- Carries the power electronics of a 24 V truck as one bench-built panel. 20 a year.
- Datum: truck's centre line (x) and floor (z). It lies on a steel bulkhead with M8 threads at x = ±395, z = 410 and 740. Free space: x = ±420, z = 330 to 764.
- M6 devices, each pair of holes level: two motor controllers, holes 180 x 140 apart, at (275, 670) and (275, 480); steering driver, 124 apart, at (-300, 670); contactors, 84 apart at (110, 640) and (110, 720), 74 apart at (115, 470); fuses, 104 apart, at (-110, 640), (-110, 530), (-45, 575) and (100, 560).
- M5 devices: junction boxes, 144 apart, at (-320, 480), (-320, 580) and (-140, 470); relay, 74 apart, at (-358, 525).
- The controllers shed their heat through their feet.
- Nobody can reach behind it once fitted.

The controllers need a conductor behind them and the screws need threads, because no nut can be held at the back. Aluminium 6061-T6 does both, and 9.53 mm gives an M6 screw up to one and a half diameters of thread.

At 820 x 370 mm the plate weighs about 7.8 kg; in steel it would be nearly three times that, and it is lifted in with everything mounted. It stays unpainted, so no paint film lies between controller feet and metal.

It is a laser-cut rectangle with 8 mm corners. Four 9 mm holes near the corners take the M8 screws. The 24 M6 and eight M5 holes are drilled and tapped right through, which leaves no blind holes to clear of chips. All of them are worked from one side, and nothing is bent or milled.

The part in build123d (millimetres):

```python
"""Power plate, drawn lying flat: x runs from the truck's centre line, y is the height over the floor (the brief's z), and z = 0 is the face that carries the devices."""

from build123d import *

PANEL = 9.53
CLEAR = {3: 3.4, 4: 4.5, 5: 5.5, 6: 6.6, 8: 9, 10: 11, 12: 13.5, 16: 17.5}
SIDES = (-1, 1)


def pair(u, v):
    return [(-u, v), (u, v)]


def corners(u, v, centre=(0, 0)):
    return [(centre[0] + i * u, centre[1] + j * v) for j in SIDES for i in SIDES]


def around(centre, points):
    return [(centre[0] + u, centre[1] + v) for u, v in points]


JUNCTION_BOLTS = pair(72, 0)
POWER_Z, POWER_BOLTS = (390, 760), corners(395, 165, (0, 575))
CONTROLLER_AT = [(275, 670), (275, 480)]
CONTROLLER_BOLTS = corners(90, 70)
STEER_DRIVER_AT, STEER_DRIVER_BOLTS, BAY_BOXES_AT = (-300, 670), pair(62, 0), [(-320, 480), (-320, 580), (-140, 470)]
CONTACTOR_AT, CONTACTOR_BOLTS, MAIN_CONTACTOR_AT, MAIN_CONTACTOR_BOLTS = (115, 470), pair(37, 0), [(110, 640), (110, 720)], pair(42, 0)
FUSE_AT, FUSE_BOLTS = [(-110, 640), (-110, 530), (-45, 575), (100, 560)], pair(52, 0)
KEY_RELAY_AT = (-358, 525)
KEY_RELAY_BOLTS = pair(37, 0)
AXES = {"x": (1, 0, 0), "y": (0, 1, 0), "z": (0, 0, 1)}
CUT = Mode.SUBTRACT


def spot(axis, along, at):
    """The point that lies so far along an axis; at holds its other two coordinates, in order."""
    point = list(at)
    point.insert("xyz".index(axis), along)
    return tuple(point)


def block(x, y, z, r=0, along=Axis.Z, mode=Mode.ADD):
    """A box between pairs of coordinates; a single number is a size about zero. Edges along one axis are rounded."""
    x, y, z = (sorted(v) if isinstance(v, tuple) else (-v / 2, v / 2) for v in (x, y, z))
    solid = Solid.make_box(x[1] - x[0], y[1] - y[0], z[1] - z[0], Plane((x[0], y[0], z[0])))
    add(solid.fillet(r, solid.edges().filter_by(along)) if r else solid, mode=mode)


def rounds(d, axis, span, at=((0, 0),), mode=Mode.ADD):
    """Cylinders along an axis."""
    low, high = sorted(span)
    add([Solid.make_cylinder(d / 2, high - low, Plane(spot(axis, low, p), z_dir=AXES[axis])) for p in at], mode=mode)


def holes(d, axis, span, at=((0, 0),)):
    rounds(d, axis, span, at, CUT)


tapped = [(CONTROLLER_AT, CONTROLLER_BOLTS), ([STEER_DRIVER_AT], STEER_DRIVER_BOLTS), ([CONTACTOR_AT], CONTACTOR_BOLTS), (MAIN_CONTACTOR_AT, MAIN_CONTACTOR_BOLTS), (FUSE_AT, FUSE_BOLTS)]
with BuildPart() as part:
    block(820, POWER_Z, (-PANEL, 0), 8)
    holes(CLEAR[8], "z", (-PANEL, 0), POWER_BOLTS)
    holes(6, "z", (-PANEL, 0), [p for places, bolts in tapped for at in places for p in around(at, bolts)])
    holes(5, "z", (-PANEL, 0), [p for at in BAY_BOXES_AT for p in around(at, JUNCTION_BOLTS)] + around(KEY_RELAY_AT, KEY_RELAY_BOLTS))

result = part.part
```
